This shaft carries a wafer support in an oxygen-plasma chamber, from a carriage in open air. Bellows seal it. Datum: its lower end at z 0, with the lift at the top.

- Support: takes a 12 mm round end with flats 10 mm apart and an M6 screw.
- Port: 15.5 mm throat, top face at z 26.4. Port and shaft may be up to 1.45 mm out of line and must not touch.
- Bellows: 20 mm inside, from the port's top to z 175.4.
- Head of the bellows: a disc with a 16.5 mm bore, z 175.4 to 179, to be joined vacuum-tight.
- Carriage: a slit clamp with a 12 mm bore, z 219 to 239, and a washer with an M5 screw on top.
- Load: 111 N downward; travel up to 75 mm relative to the port.
- If freed from the carriage, the shaft must catch on the port soon after those 75 mm.
- 100 a year, no elastomers.

Plasma on one end and a vacuum weld in the middle call for 316L. One turned piece, 238.5 mm long, avoids any joint in the vacuum apart from the weld to the head.

The lower part is 12 mm, which leaves 1.75 mm in the throat, 0.3 mm more than the worst misalignment. At z 102.4 it steps up to 16.45 mm. That step is wider than the throat and stands 76 mm above the port, so a freed shaft lands there 1 mm after its full travel. Inside the bellows the thicker part has almost 1.8 mm all round when in line, and 0.3 mm at the worst misalignment.

The 16.45 mm part fits the head's bore for welding, and a 20 mm shank rests on the head's upper face. The shank ends at z 219, under the carriage. Above it, a neck ground to 11.98 mm enters the clamp. The neck stops 0.5 mm short of the carriage's top, so washer and M5 screw pull the shank firmly against the carriage.

The nose has 8 mm long flats and a blind M6 thread. Held by those flats, the shaft does not twist the bellows.

The part in FreeCAD (millimetres):

```python
"""Lift shaft."""

import FreeCAD as App
import Part
from FreeCAD import Vector

UP = Vector(0, 0, 1)
DOWN = Vector(0, 0, -1)
PITCH = {3: 0.5, 4: 0.7, 5: 0.8, 6: 1, 8: 1.25}
LEAD_IN = 0.5
TAPER_L = 0.8
CLAMP_PLAY = 0.02
SHAFT_PLAY = 0.05
STROKE, OVERRUN = 70, 2
CHAMBER_PAD, RING_WEB = 15, 3.9
PORT_FLOAT = 1.5
KF_Z = CHAMBER_PAD + RING_WEB - PORT_FLOAT  # sealing face of the KF40 flange (ISO 2861), as it hangs off the chamber
PORT_H = 16
BELLOWS_L = 149
BELLOWS_CLOSE = STROKE + OVERRUN + 2 * PORT_FLOAT + 1  # until the shaft's shoulder lands on the port
BELLOWS_Z = KF_Z + PORT_H
HEAD_Z, HEAD_DISC = BELLOWS_Z + BELLOWS_L, 3.6
NOSE_Z, NOSE_FLATS, NOSE_FLAT_L, NOSE_THREAD = 7, 10, 8, 10
SHAFT_D, RAM_D, SHANK_D, KEEPER_THREAD, KEEPER_GAP = 12, 16.5, 20, 13, 0.5
RAM_Z, SHANK_Z = BELLOWS_Z + BELLOWS_CLOSE - NOSE_Z, HEAD_Z + HEAD_DISC - NOSE_Z  # the shaft's shoulders, from its nose
CARRIAGE_TOP = 246
CARRIAGE_T = 20
NECK_Z = CARRIAGE_TOP - CARRIAGE_T - NOSE_Z


def turned(*outline):
    """Revolves (diameter, z) corners about z."""
    points = [Vector(d / 2, 0, z) for d, z in outline]
    half = Part.Face(Part.makePolygon(points + points[:1]))
    return half.revolve(Vector(0, 0, 0), UP, 360)


def hole(point, out, d, depth):
    """Hole into the face that looks along out."""
    return Part.makeCylinder(d / 2, depth, point, -out)


def tapped(point, out, d, depth):
    """Blind thread, drilled three pitches deeper; the drill leaves its cone at the end."""
    drill, drill_depth = d - PITCH[d], depth + 3 * PITCH[d]
    tip = Part.makeCone(drill / 2, 0, 0.3 * drill, point - out * drill_depth, -out)
    return [hole(point, out, d, depth), hole(point, out, drill, drill_depth), tip]


def spanner_flats(across, z, length):
    return [Part.makeBox(2 * across, across, length, Vector(-across, y, z)) for y in (-1.5 * across, across / 2)]


# Only the carriage guides it, so nothing rubs in the vacuum. Its nose takes the wafer support on a vented M6 screw, and its neck the keeper: the washer with its M5 screw.
# Freed from the carriage, it lands on the port with its lowest shoulder before the bellows is shut
ram, neck, top = RAM_D - SHAFT_PLAY, SHAFT_D - CLAMP_PLAY, NECK_Z + CARRIAGE_T - KEEPER_GAP
shaft = turned((0, 0), (SHAFT_D - 2 * LEAD_IN, 0), (SHAFT_D, LEAD_IN), (SHAFT_D, RAM_Z), (ram, RAM_Z), (ram, SHANK_Z), (SHANK_D, SHANK_Z),
               (SHANK_D, NECK_Z), (neck, NECK_Z), (neck, top - TAPER_L), (neck - 2 * LEAD_IN, top), (0, top))
shaft = shaft.cut(spanner_flats(NOSE_FLATS, 0, NOSE_FLAT_L))
shaft = shaft.cut(tapped(Vector(0, 0, 0), DOWN, 6, NOSE_THREAD))
shaft = shaft.cut(tapped(Vector(0, 0, top), UP, 5, KEEPER_THREAD))

result = shaft.removeSplitter()
Part.show(result)
```
